Water has to flow past the back of a vibrating mesh disc, which sprays it out through a nozzle. This part holds the disc and forms the water chamber.

Datum: y is the nozzle's axis, measured outward from the robot's middle; z is up while the robot lies flat, and level when it hangs on a window.
- Disc: 16 x 0.6 mm, centred at y 55.4. A soft ring on each face, inner radius 4.8, is squeezed to 0.8 mm.
- Nozzle: closes the front at y 57.8 with a 19.6 mm flange. Its 16.3 mm spigot presses the front ring at y 56.5. A 2.2 mm key below the axis stops it turning.
- Two leads leave the disc upward.
- Two silicone tubes, 2 mm bore, come from above: one feeds, one returns. No air may collect.
- Chassis: two 6 mm posts at x ±14.5, y 55, tops at z −1, for 2.9 mm screws.
- Side wall of the body: y 60.

Water pressure is slight. 100,000 a year.

The disc must be clamped softly at its rim and wetted over its middle, so the holder is a shallow cup, injection moulded in ABS. A slide forms its inside from the front.

The cup is a 16.4 mm pocket for disc and rings, with a flat floor at y 54.3, about 1.4 mm thick. That floor and the nozzle's end at y 56.5 leave 2.2 mm: 0.6 for the disc and 0.8 for each ring. The hole of the rear ring is the whole chamber, at most 9.6 mm across and 0.8 mm deep. The nozzle is ABS too and is welded on, so no screws are needed there.

Two spigots stand up behind the cup, 5.4 mm apart. They are 3.2 mm thick, so a 2 mm tube stretches over them and grips. Their bores lie at y 49.8. If they opened there into a deep chamber, the stream would turn round well behind the disc. With the nozzle pointing up on a window, air would then stand 4.8 mm deep behind the disc, down to the bores, and the disc could run dry. So both bores run down to z 0 and from there forward through the floor, as 2 mm passages at x ±2.7; two pins on the slide form these. Round each passage is a stub 4 mm thick, which carries the spigot and keeps the walls thin.

All the water must now cross the disc's middle through the 0.8 mm gap, and sweeps air along. With the nozzle pointing down, air rises through the passages to the bores, beyond which they reach only 0.1 mm. The weakest case is the nozzle level with the return below: air that isn't swept down can stand up to 6.5 mm high above the return's passage, though the feed still runs down across the disc's middle. Small bubbles may also cling in so thin a gap, so a sample must be tried with its nozzle up, down and level, with either spigot uppermost, before the mould is cut.

A 2.4 mm slot through the front lets the leads out above and takes the nozzle's key below. Two flat ears, 2 mm thick, rest on the posts.

The part in CadQuery (millimetres):

```python
"""Atomiser holder."""

import math
import cadquery as cq

DRAFT = 0.6  # degrees, on ribs, bosses and seats
CLEAR_D = 3.4
BARB_D = 3.2
BARB_BORE = 1
DISC_D = 16
DISC_T = 0.6
DISC_Y = 55.4
DISC_SEAL_GAP = 0.8
STUB_D, PASSAGE_D = 4, 2  # the passages lead from the spigots' bores to the disc, inside the stubs
HOLDER_D, HOLDER_Y, HOLDER_EAR = 19.6, (47.8, 53, 57.8), (14.5, 55)
HOLDER_BARBS, HOLDER_BARB_TIP = [(-2.7, 49.8), (2.7, 49.8)], 11.8


def slope(degrees):
    return math.tan(math.radians(degrees))


def boss(spots, d, root, tip, draft=DRAFT):
    """Round bosses or cored holes along z, d across at the tip and wider at the root."""
    wide = d / 2 + abs(tip - root) * slope(draft)
    r0, r1 = (wide, d / 2) if tip > root else (d / 2, wide)
    cone = cq.Solid.makeCone(r0, r1, abs(tip - root))
    return (
        cq.Workplane("XY", origin=(0, 0, min(root, tip)))
        .pushPoints(spots)
        .eachpoint(lambda loc: cone.moved(loc))
    )


def turned(points):
    """A profile in x and y, revolved about y."""
    return cq.Workplane("XY").polyline(points).close().revolve(360, (0, 0, 0), (0, 1, 0))


SEAL_SEAT = DISC_Y - DISC_T / 2 - DISC_SEAL_GAP


def make_atomiser_holder():
    """About the nozzle's axis, which is y. The water runs in by one spigot, past the disc and out by the other.."""
    back, step, front = HOLDER_Y
    ears = [(s * HOLDER_EAR[0], HOLDER_EAR[1]) for s in (-1, 1)]
    body = turned([(0, step - 0.15), (HOLDER_D / 2, step), (HOLDER_D / 2, front), (0, front)])

    # stubs that carry the spigots
    stubs = (
        cq.Workplane("XZ", origin=(0, back, 0))
        .pushPoints([(x, 0) for x, _ in HOLDER_BARBS])
        .circle(STUB_D / 2)
        .extrude(-(step + 0.5 - back))
    )
    body = body.union(stubs)

    inner = HOLDER_D / 2 - 1
    lugs = cq.Workplane("XY").pushPoints(ears).circle(3.2).extrude(1, both=True)
    webs = (
        cq.Workplane("XY")
        .pushPoints([(s * (HOLDER_EAR[0] + inner) / 2, (step + front) / 2) for s in (-1, 1)])
        .rect(HOLDER_EAR[0] - inner, front - step - 0.4)
        .extrude(1, both=True)
    )
    body = body.union(lugs.union(webs))

    body = body.union(boss(HOLDER_BARBS, BARB_D, 0, HOLDER_BARB_TIP))
    body = body.cut(boss(HOLDER_BARBS, BARB_BORE, HOLDER_BARB_TIP, 0))

    body = body.cut(
        turned([(0, SEAL_SEAT), (DISC_D / 2 + 0.2, SEAL_SEAT), (DISC_D / 2 + 0.25, front), (0, front)])
    )

    # through the floor, so that the stream crosses the disc
    for x, y in HOLDER_BARBS:
        passage = cq.Solid.makeCone(
            PASSAGE_D / 2 - 0.05,
            PASSAGE_D / 2,
            DISC_Y - y,
            cq.Vector(x, y - BARB_BORE / 2 - 0.1, 0),
            cq.Vector(0, 1, 0),
        )
        body = body.cut(cq.Workplane(obj=passage))

    # for the disc's leads
    body = body.cut(
        cq.Workplane("XY", origin=(0, DISC_Y - 0.6, 0)).box(2.4, 4, HOLDER_D + 2, centered=(True, False, True))
    )

    return body.cut(cq.Workplane("XY").pushPoints(ears).circle(CLEAR_D / 2).extrude(1, both=True))


result = make_atomiser_holder()
```
